Each arm of a moving fork consists of two upright plates, whose inner faces are 88 mm apart. Unless they are tied together they flex one by one each time the fork changes direction. Design the tie for one arm; with two arms a fork, we need 40 a year.

- Heights count from the lowest fixing. The plates have holes for M4 screws at 0, 57 and 113 mm, on one upright line.
- Reversals push the arm's top with about 30 N at right angles to the plates. Stiffness counts, and so does every gram, because the fork is lifted and spun.
- The tie also carries light electrical boxes on one face, with M3 screws. Measured sideways from the middle, then up: (±20, -4), (-8, -3) and (14, 116).
- Above 143 mm the space is taken by a bearing block.

The push tries to shear the two plates past each other, and diagonals resist that with the least metal. So the web is a small truss: 88 mm wide, 133 mm high and 8 mm thick, with two bays of crossed diagonals. The ribs are 4 mm wide, those along the plates 5 mm.

I mill it from 7075-T6 and anodise it. The corners of the windows have a radius of 3.5 mm, so an ordinary end mill cuts them.

The bays meet the plates close to the fixings. There the ribs run together and leave solid metal around the M4 threads, which enter 11 mm from each edge; a thread in a bare 4 mm rib would break out. The top and bottom bars are 12 mm high, because they also hold the four M3 threads for the boxes. Those go right through, so the same piece fits either arm.

CAD program (CadQuery, mm):

```python
"""Yoke web, the tie for one arm. Heights (z) count from the fork's tilting axis: the lowest fixing is at z = -190."""

import math
import cadquery as cq

BOTH = (-1, 1)
PITCH = {3: 0.5, 4: 0.7, 5: 0.8, 6: 1, 8: 1.25, 10: 1.5, 16: 2}
YOKE_GAP = 88
WEB_T = 8
WEB_BARS = (-193, -133, -74)
WEB_SCREW_Z = (-190, -133, -77)
INTERFACE_SCREWS = [(-8, WEB_BARS[0]), (14, WEB_BARS[2])]
HARNESS_X = 30
HARNESS_REACH = 10
HARNESS_SCREW = (HARNESS_X - HARNESS_REACH, WEB_BARS[0] - 1)


def tapped_depth(m, engaged):
    """Depth of a tapped hole with run-out beyond a screw that goes in so far."""
    return math.ceil(engaged + 3.2 * PITCH[m])


def window(triangle, rib, r):
    """A triangular opening between ribs whose middle lines are the triangle's sides."""
    a, b, c = (cq.Vector(*p) for p in triangle)
    sides = [(b - c).Length, (c - a).Length, (a - b).Length]
    middle = (a * sides[0] + b * sides[1] + c * sides[2]) * (1 / sum(sides))
    inradius = (b - a).cross(c - a).Length / sum(sides)
    inner = [middle + (p - middle) * (1 - rib / 2 / inradius) for p in (a, b, c)]
    outline = cq.Sketch().polygon([(p.x, p.y) for p in inner + inner[:1]]).vertices().fillet(r).reset()
    return cq.Workplane("XZ").placeSketch(outline).extrude(WEB_T / 2, both=True)


side = YOKE_GAP / 2 - 3
bottom, top = WEB_BARS[0] - 7, WEB_BARS[2] + 7
web = cq.Workplane("XY", origin=(0, 0, bottom)).box(YOKE_GAP, WEB_T, top - bottom, centered=(True, True, False))

for low, high in ((WEB_BARS[0] + 3, WEB_BARS[1]), (WEB_BARS[1], WEB_BARS[2] - 3)):
    bay = [(-side, low), (side, low), (side, high), (-side, high)]
    for a, b in zip(bay, bay[1:] + bay[:1]):
        web = web.cut(window([a, b, (0, (low + high) / 2)], 4, 3.5))

for s in BOTH:
    end_face = cq.Plane(origin=(s * YOKE_GAP / 2, 0, 0), xDir=(0, 0, 1), normal=(s, 0, 0))
    web = (
        web.copyWorkplane(cq.Workplane(end_face))
        .pushPoints([(z, 0) for z in WEB_SCREW_Z])
        .hole(4, tapped_depth(4, 8.5))
    )

web = (
    web.copyWorkplane(cq.Workplane("XZ", origin=(0, -WEB_T / 2, 0)))
    .pushPoints(INTERFACE_SCREWS + [(s * HARNESS_SCREW[0], HARNESS_SCREW[1]) for s in BOTH])
    .hole(3)
)

result = web
```
